A robot's head rides along a beam on four ball blocks, and one piece joins them to it round a fixed cover; from the middle of the blocks' faces (x along the beam, y up, z forward) the blocks, 45.4 mm long, centre on x = ±23, y = ±27 with M3 threads 20 mm square, the cover fills y = ±41.5 from z = 12 to 19, and the beam's roof hangs at y = 48.5 as far as z = 11. The head's foot, 76 mm wide and 84.9 high from y = -42.5, lies at z = 21 to 37 with M4 threads above and below at x = ±24, z = 29; the belt clamp has M3 threads at x = ±7, y = 2, and midway between them a 3 mm dowel that stands out 3 mm; the home switch's flag is screwed on from behind, into M3 threads at x = -33 and -25, y = -6.5; and 16 mm bumpers wait at x = ±60, y = ±27, z = 4.5. Head and tool weigh 100 N, a crash gives 2.4 kN and mustn't reach the blocks, and 300 are needed yearly.

The cover stands between blocks and head, so the piece has to reach round it. I mill a C from aluminium 6061 bar: a plate 8 mm thick on the blocks, which ends 4 mm short of the cover, and two lips that run forward above and below.

The lips start at y = ±42.5, 1 mm clear of the cover, and are 5 mm thick, which leaves 1 mm under the roof. They are 76 mm wide, like the head's foot, and end with it at z = 37. If one lip carried all 100 N at the screws, 21 mm from the plate, it would see 2.1 N m, or 7 MPa. A 1 mm chamfer inside each tip leads the foot in.

The plate's wings reach x = ±58.5. They meet the bumpers 1.5 mm after the end of travel and stand 12.8 mm beyond the blocks, so a crash goes into the plate. Sixteen M3 screws, sunk 3 mm, hold the blocks.

The model, in FreeCAD:

```python
"""Carriage. Its lips reach forward above and below the beam's cover. The blocks' faces lie at z = 20 here, not at 0"""

import math
import FreeCAD as App
import Part
from FreeCAD import Vector

CARRIED_Z = 20
CLAMP_SCREW = (7, 2)
FLAG_SCREW = (4, -6.5)
MGN12_HOLES = 20  # MGN12H
X_RAIL_Y = 27
X_BLOCK = 23
X_FLAG = -29
CARRIAGE_W, CARRIAGE_T, LIP_Y, LIP_T, SPACER_Z = 76, 8, 42.5, 5, (41, 57)
WING = (58.5, 35)
LIP_SCREW_X = 24
LIP_LEAD = 1
UP = Vector(0, 0, 1)
DOWN = Vector(0, 0, -1)
FORE = Vector(0, -1, 0)
AFT = Vector(0, 1, 0)
CLEARANCE = {3: 3.4, 4: 4.5, 5: 5.5, 6: 6.6, 8: 9}
COUNTERBORE = {3: 6, 4: 8, 5: 10, 6: 11}
POINT = math.tan(math.radians(31))  # of a 118 degree drill


def pm(size):
    return (-size, size)


def about(middle, size):
    return (middle - size / 2, middle + size / 2)


def grid(xs, ys, z):
    return [Vector(x, y, z) for x in xs for y in ys]


def tapped(points, way, size, depth):
    """Through holes, as wide as their thread."""
    return [Part.makeCylinder(size / 2, depth, point, way) for point in points]


def cleared(points, way, size, depth, sunk=0):
    """Clearance holes for screws, counterbored if sunk."""
    tools = [Part.makeCylinder(CLEARANCE[size] / 2, depth, point, way) for point in points]
    if sunk:
        tools += [Part.makeCylinder(COUNTERBORE[size] / 2, sunk, point, way) for point in points]
    return tools


def reamed(point, way, d, depth):
    """H7, with a lead-in of 0.3."""
    r, first, deep = d / 2, (d - 0.2) / 2, depth + 0.52
    return [
        Part.makeCone(r + 0.3, r, 0.3, point, way),
        Part.makeCylinder(r, depth - 0.3, point + way * 0.3, way),
        Part.makeCylinder(first, deep - depth, point + way * depth, way),
        Part.makeCone(first, 0, first * POINT, point + way * deep, way),
    ]


def outline(*corners):
    """A flat face from square corners (u, v), rounded where a radius follows."""
    rounds = []
    for before, corner, after in zip(corners[-1:] + corners[:-1], corners, corners[1:] + corners[:1]):
        p = Vector(corner[0], corner[1], 0)
        r = corner[2] if len(corner) == 3 else 0
        a = (Vector(before[0], before[1], 0) - p).normalize() * r
        b = (Vector(after[0], after[1], 0) - p).normalize() * r
        rounds.append((p + a, p + (a + b) * (1 - math.sqrt(0.5)), p + b, r))
    edges = []
    for (start, middle, end, r), following in zip(rounds, rounds[1:] + rounds[:1]):
        if r:
            edges.append(Part.Arc(start, middle, end).toShape())
        edges.append(Part.LineSegment(end, following[0]).toShape())
    return Part.Face(Part.Wire(edges))


def mirrored(*half):
    """Corners of the right half, and those of the left half after them."""
    return (*half, *[(-u, *rest) for u, *rest in reversed(half)])


def block_holes(middle, apart):
    """Places of the screws along a pair of blocks."""
    return [middle + a + b for a in pm(apart) for b in pm(MGN12_HOLES / 2)]


LIP_SCREW_Z, CARRIAGE_FACE = sum(SPACER_Z) / 2, CARRIED_Z + CARRIAGE_T
CARRIAGE_HOLES = {
    "block": cleared(grid(block_holes(0, X_BLOCK), block_holes(0, X_RAIL_Y), CARRIAGE_FACE), DOWN, 3, CARRIAGE_T, 3),
    "clamp": cleared(grid(pm(CLAMP_SCREW[0]), [CLAMP_SCREW[1]], CARRIAGE_FACE), DOWN, 3, CARRIAGE_T, 3.2),
    "clamp dowel": reamed(Vector(0, CLAMP_SCREW[1], CARRIED_Z), UP, 3, 3.5),
    "flag": tapped(grid(about(X_FLAG, 2 * FLAG_SCREW[0]), [FLAG_SCREW[1]], CARRIED_Z), UP, 3, CARRIAGE_T),
    "upper": cleared(grid(pm(LIP_SCREW_X), [LIP_Y + LIP_T], LIP_SCREW_Z), FORE, 4, LIP_T),
    "lower": cleared(grid(pm(LIP_SCREW_X), [-LIP_Y - LIP_T], LIP_SCREW_Z), AFT, 4, LIP_T),
}

(reach, wing), lip = WING, LIP_Y + LIP_T
quarter = [(CARRIAGE_W / 2, lip), (CARRIAGE_W / 2, wing, 6.5), (reach, wing, 2)]
face = outline(*mirrored(*quarter, *[(x, -y, *r) for x, y, *r in reversed(quarter)]))
face.translate(Vector(0, 0, CARRIED_Z))
carriage = face.extrude(Vector(0, 0, SPACER_Z[1] - CARRIED_Z))

# the room between the lips
room = Part.makeBox(2 * reach + 2, 2 * LIP_Y, SPACER_Z[1] - CARRIAGE_FACE + 1, Vector(-reach - 1, -LIP_Y, CARRIAGE_FACE))
carriage = carriage.cut(room).removeSplitter()

# lead-in along the lips' inner edges
lead = [
    e for e in carriage.Edges
    if abs(abs(e.CenterOfMass.y) - LIP_Y) < 0.01 and abs(e.CenterOfMass.z - SPACER_Z[1]) < 0.01
]
carriage = carriage.makeChamfer(LIP_LEAD, lead)

for tools in CARRIAGE_HOLES.values():
    carriage = carriage.cut(tools)

result = carriage.removeSplitter()
Part.show(result)
```
